First after the motor in a 2 g RC servo, this gear spins free on a 0.6 mm steel pin at about 4,000 rpm, resting at height zero on a 1.8 mm boss. A 10-tooth motor pinion (module 0.15, 20°, shift +0.5, height -0.25 to 1.05) drives it at 4.2:1 from 3.975 mm away, and it turns a 44-tooth wheel (same module, shift -0.5, addendum 1.2 modules, height 1.0 to 1.8), 4.2 mm away on the other side, at about 3.7:1 with 0.7 mN·m at stall. Another gear, turning more slowly on the same pin, rests on it at height 2.0; the side walls stand 3.5 mm from the pin, and 200,000 are needed each year.

The given centres and ratios lead to a 42-tooth wheel and a 12-tooth pinion, both of module 0.15. The wheel is 6.66 mm across and clears the walls by 0.17 mm. Its face is 0.8 mm, which leaves 0.2 mm under the next wheel.

Forces are small: 0.7 mN·m at the pinion's 0.9 mm pitch radius is 0.8 N. Acetal is chosen for running on bare steel at speed, with 0.02 mm of play in the bore, and micro-moulding forms both toothings together.

The next gear turns at a different speed, so it must not rub on tooth ends. The pinion stops at 1.85 mm, and a smooth 1.3 mm hub rises to 2.0 mm as the thrust face. Its small radius also keeps the drag low. The pinion's upper tooth ends are bevelled so that the 44-tooth wheel drops into mesh, and gate marks sit in wells under the wheel.

CAD program (build123d, mm):

```python
"""Reduction gear."""

import functools
from math import acos, cos, degrees, radians, sin, tan
from build123d import *

UPPER_SEAM = 10.3
SLIP = 0.02
FINE_MODULE = 0.15
PRESSURE_ANGLE = 20
FIRST_PINION = 12
FIRST_WHEEL = 42
PINION_SHIFT, ROOT_ROUND = 0.5, 0.3  # in modules
PINION_FORM, WHEEL_FORM = (PINION_SHIFT, 0.95, 1.35), (0, 1.2, 1.2)  # shift, addendum and dedendum, in modules
BACKLASH = 0.01  # in each mesh
PIN_D = 0.6
RUNNING = 0.02
END_PLAY = 0.1
FACE = 0.8
HUB_D, HUB_H = 1.3, 0.15  # on the first gear, under the third
LEAD_IN, TOOTH_LEAD = 0.2, 0.15  # at the gears' bores, and at the upper ends of the pinions' teeth
WELLS, WELL_R, WELL_D, WELL_DEPTH = 3, 1.7, 0.7, 0.1  # the gates lie sunk under each wheel
STAGE = FACE + 2 * END_PLAY  # from wheel to wheel
FIRST_Z = UPPER_SEAM + END_PLAY  # the undersides of the stack follow from here
THIRD_Z = FIRST_Z + 2 * STAGE
STANDING = (Align.CENTER, Align.CENTER, Align.MIN)


def level(z):
    return Plane.XY.offset(z)


def polar(radius, angle):
    return radius * cos(radians(angle)), radius * sin(radians(angle))


def end_bevel(inner, outer, top, drop):
    """The ring that bevels the upper end of teeth, from one radius out to another."""
    with BuildPart() as ring:
        with BuildSketch(Plane.XZ):
            Polygon((inner, top), (outer, top - drop), (outer, top), align=None)
        revolve(axis=Axis.Z)
    return ring.part


def tooth_radii(module, teeth, form):
    """Root and tip."""
    shift, addendum, dedendum = form
    return module * (teeth / 2 + shift - dedendum), module * (teeth / 2 + shift + addendum)


def gear_outline(module, teeth, form, z, turn=0):
    """Involute spur teeth with round roots; the first is centred on +x, or so many degrees past it."""
    pitch, pressure = module * teeth / 2, radians(PRESSURE_ANGLE)
    base, (root, tip) = pitch * cos(pressure), tooth_radii(module, teeth, form)

    def half_tooth(radius):
        roll = acos(min(base / radius, 1))
        at_pitch = (2 * form[0] * module * tan(pressure) - BACKLASH / 2) / (2 * pitch)
        return 90 / teeth + degrees(at_pitch + tan(pressure) - pressure - tan(roll) + roll)

    foot = root + ROOT_ROUND * module
    start = max(base, foot)
    flank = [start + (tip - start) * (k / 4) ** 1.5 for k in range(5)]
    with BuildSketch(level(z)) as outline:
        with BuildLine():
            for k in range(teeth):
                centre, gap = turn + k * 360 / teeth, turn + (k + 0.5) * 360 / teeth
                for side in (-1, 1):
                    for radii in (flank[:3], flank[2:]):
                        ThreePointArc(*[polar(r, centre + side * half_tooth(r)) for r in radii])
                    if foot < base:
                        Line(*[polar(r, centre + side * half_tooth(base)) for r in (foot, base)])
                Line(polar(tip, centre - half_tooth(tip)), polar(tip, centre + half_tooth(tip)))
                ThreePointArc(polar(foot, centre + half_tooth(foot)), polar(root, gap), polar(foot, 2 * gap - centre - half_tooth(foot)))
        make_face()
    return outline.sketch


def pinion_teeth(module, teeth, z, top):
    """The bevel at their upper ends leads the wheel into mesh."""
    root, tip = tooth_radii(module, teeth, PINION_FORM)
    with BuildPart() as pinion:
        extrude(gear_outline(module, teeth, PINION_FORM, z), top - z)
        add(end_bevel(root - SLIP, tip + SLIP, top, TOOTH_LEAD), mode=Mode.SUBTRACT)
    return pinion.part


def wheel_teeth(module, teeth, face, form=WHEEL_FORM):
    """A wheel with a gap on the x axis. A ring of wells in its underside keeps the torn gates below the face."""
    with BuildPart() as wheel:
        extrude(gear_outline(module, teeth, form, 0, 180 / teeth), face)
        with PolarLocations(WELL_R, WELLS):
            Cone(WELL_D / 2, WELL_D / 2 - WELL_DEPTH, WELL_DEPTH, align=STANDING, mode=Mode.SUBTRACT)
    return wheel.part


def running_bore(shaft, height):
    with BuildPart() as bore:
        radius = (shaft + RUNNING) / 2
        Cylinder(radius, height, align=STANDING)
        Cone(radius + LEAD_IN, radius, LEAD_IN, align=STANDING)
    return bore.part


@functools.cache
def make_reduction_gear():
    """The first gear of the train, free on the pin"""
    with BuildPart() as gear:
        add(wheel_teeth(FINE_MODULE, FIRST_WHEEL, FACE))
        add(pinion_teeth(FINE_MODULE, FIRST_PINION, FACE, THIRD_Z - FIRST_Z - HUB_H))
        Cylinder(HUB_D / 2, THIRD_Z - FIRST_Z, align=STANDING)
        add(running_bore(PIN_D, THIRD_Z - FIRST_Z), mode=Mode.SUBTRACT)
    return gear.part


result = make_reduction_gear()
```
